Where a robot's cable harness leaves a hollow joint, it must be held with its middle on the joint's axis, so that it twists instead of swinging. The bundle is about 15 mm thick and has to be gripped 113 mm out from the mounting face, which gives it enough length to twist. That face has two M5 threads, 76 and 88 mm from the axis on one radius. Bolt heads round the joint stand 10 mm high and reach out to 57 mm from the axis. There is 160 mm of depth above the face. Expect a sideways tug of 30 N, indoors under covers. Two go into each robot, so we need 2,000 a year.

A strip that stands on one side and reaches over to the axis is a natural bent part. It is laser-cut from 3 mm galvanised sheet, 20 mm wide, bent three times and tumbled to take the edges off, since wires lie against it.

The foot takes both M5 screws. The upright's inner face is 60 mm from the axis, 3 mm clear of the bolt heads. The strip then crosses inwards and turns up into a tab whose face is 7.5 mm from the axis, half the bundle's thickness.

Notches 4 mm deep and 6 mm high, centred 113 mm up, keep a cable tie from sliding along the tab.

A 30 N tug bends the upright's root with 30×110/(20×3²/6) = 110 MPa, which this soft sheet bears.

The part in CadQuery (millimetres):

```python
"""Tie bracket. Its foot lies on z = 0; its notched tab takes the harness on z, the axis of the joint."""

import cadquery as cq

CLEAR = {3: 3.4, 4: 4.5, 5: 5.5, 6: 6.6, 8: 9, 10: 11, 16: 18.5, 20: 22}
BRACKET_THICK, BRACKET_WIDE, BRACKET_SCREWS, BRACKET_TIE, TIE_NOTCH = 3, 20, (76, 88), 113, (4, 6)
BRACKET_PATH = [(95, 1.5), (61.5, 1.5), (61.5, 95.5), (9, 95.5), (9, 120)]

half = BRACKET_THICK / 2
(foot_x, foot_z), *bends, (tab_x, tab_z) = BRACKET_PATH
outline = [
    (foot_x, foot_z - half),
    *[(x - half, z - half) for x, z in bends],
    (tab_x - half, tab_z),
    (tab_x + half, tab_z),
    *[(x + half, z + half) for x, z in reversed(bends)],
    (foot_x, foot_z + half),
]
bracket = cq.Workplane("XZ").polyline(outline).close().extrude(BRACKET_WIDE / 2, both=True)

# The bends turn alternately, so the outside of the bend changes sides
inner, outer = BRACKET_THICK, 2 * BRACKET_THICK
for i, (x, z) in enumerate(bends):
    low, high = (outer, inner) if i % 2 == 0 else (inner, outer)
    for shift, radius in ((-half, low), (half, high)):
        corner = cq.selectors.NearestToPointSelector((x + shift, 0, z + shift))
        bracket = bracket.edges(corner).fillet(radius)

screws = (
    cq.Workplane("XY")
    .pushPoints([(x, 0) for x in BRACKET_SCREWS])
    .circle(CLEAR[5] / 2)
    .extrude(2 * BRACKET_THICK, both=True)
)
notches = (
    cq.Workplane("XY", origin=(0, 0, BRACKET_TIE))
    .pushPoints([(tab_x, side * BRACKET_WIDE / 2) for side in (1, -1)])
    .box(2 * BRACKET_THICK, 2 * TIE_NOTCH[0], TIE_NOTCH[1])
)

result = bracket.cut(screws).cut(notches)
```
